- Top insulation of an oven chamber at 220 °C, with heaters on its roof at about 260 °C. The cabinet above it may reach 60 °C in a room at 25 °C, with about 10 W/m² K lost from its surface.
- Sizes count from the chamber's axis and from the cabinet's front face.
- It lies on two side boards, 50 mm thick, whose tops are 152.5 mm above the axis and whose inner faces are 305 mm apart.
- Between them a rear board, 50 mm thick, closes the back from 337 to 387 mm depth. Its top is 152 mm above the axis.
- Points of screws in the deck come down to 203 mm above the axis. Points from the cabinet's sides come to 204 mm either side of it.
- The front panel's flange ends at 18 mm depth. The deck's rear flange begins at 387.5 mm.
- Four screws, 3.5 mm thick, come forward through that rear flange, 199 mm above the axis. They stand 161.5 and 40 mm to the left and 125.5 and 149 mm to the right, and reach forward to 381 mm at the furthest.
- Quantity: 400 a year.

This board must fill a space that screw points enter from three directions. It is 50 mm thick, so its top stops 0.5 mm under the deck's screws. With 0.08 W/m K it passes 195 / (0.05 / 0.08 + 0.1) = 269 W/m², and the sheet above comes to about 52 °C. Over the heaters, at 260 °C, the same sum gives 57 °C, still under the 60 °C allowed.

The width of 405 mm covers both side boards fully and leaves 1.5 mm to the screws at each side. The length of 368 mm fills the depth between the flanges.

At the rear, the screws would pierce the board by up to 6 mm. Shortening the whole board would leave a slot above the rear board, all along the back, so I cut four half-round notches of 8 mm radius just where the points are. They stand over the side and rear boards. They run through the full thickness, so a router cuts them from one side.

Ceramic fibre board stands the heat and keeps its shape over the 305 mm between its supports.

The model, in FreeCAD:

```python
"""Roof slab.

x counts from the chamber's axis, y from the slab's front edge, 19 mm behind the cabinet's front face,
and z from the slab's underside, 152.5 mm above the axis. Constants ending in _Z are heights above the bench.
Of the screws in the deck's rear flange, one holds a strap and three hold cleats, which clamp the risers: tubes behind the flange.
"""

import FreeCAD as App
import Part
from FreeCAD import Vector
from math import hypot, radians, tan

FOOT_H, DECK_Z = 5, 427
FLANGE = 18
SILL_Z = (FOOT_H + 12, DECK_Z - 12)
WALL = 5
BACK_Y = 330
REAR_Y = BACK_Y + WALL
PORT_X = -103
PORT_Z = 106
LEG_T = 2
SLAB = 50
JACKET = 152.5
POINT_ROOM = 16
SLAB_Y = FLANGE + 1
SLAB_END = REAR_Y + LEG_T + SLAB
STRAP_X = -40
STRAP_SCREW_Z = SILL_Z[1]
VALVE_Z = 544
GAUGE_X = 126.5
VALVE_OFF = 33
VALVE_X = (GAUGE_X - VALVE_OFF, GAUGE_X + VALVE_OFF)  # vacuum, vent
BULKHEAD_X = 153
BULKHEAD_Z = 37
MALE_HEX = 6
TEE_ELBOW_L = 13
VALVE_FLATS = 25
CROSS_W = 19
CROSS_Z = 460  # the fitting on top of the chamber's riser
ELBOW_X = [x - VALVE_FLATS / 2 - TEE_ELBOW_L for x in VALVE_X]
CROSS_X = ELBOW_X[1]
FALL = 3
# (x, z) of each riser's low and high end: vacuum, chamber, vent
RISERS = [((-BULKHEAD_X, BULKHEAD_Z), (-BULKHEAD_X, VALVE_Z)),
          ((CROSS_X, PORT_Z + (CROSS_X - PORT_X) * tan(radians(FALL))), (CROSS_X, CROSS_Z - CROSS_W / 2 - MALE_HEX)),
          ((BULKHEAD_X, BULKHEAD_Z), (VALVE_X[1], VALVE_Z))]
CLEAT_SCREW = 8.5


def cleat_screw_x(riser):
    """x of the cleat's screw, which sits square to the tube at the height of the strap's screw."""
    (low_x, low_z), (high_x, high_z) = riser
    way_x, way_z = high_x - low_x, high_z - low_z
    x = low_x + way_x * (STRAP_SCREW_Z - low_z) / way_z
    return x - CLEAT_SCREW * way_z / hypot(way_x, way_z)


def flange_screws():
    """x of the screws in the deck's rear flange."""
    return [STRAP_X, *[cleat_screw_x(riser) for riser in RISERS]]


length = SLAB_END - SLAB_Y
width = 2 * (JACKET + SLAB)
slab = Part.makeBox(width, length, SLAB, Vector(-width / 2, 0, 0))
bores = [Part.makeCylinder(POINT_ROOM / 2, SLAB, Vector(x, length, 0)) for x in flange_screws()]  # room for the screws' points

result = slab.cut(bores)
Part.show(result)
```
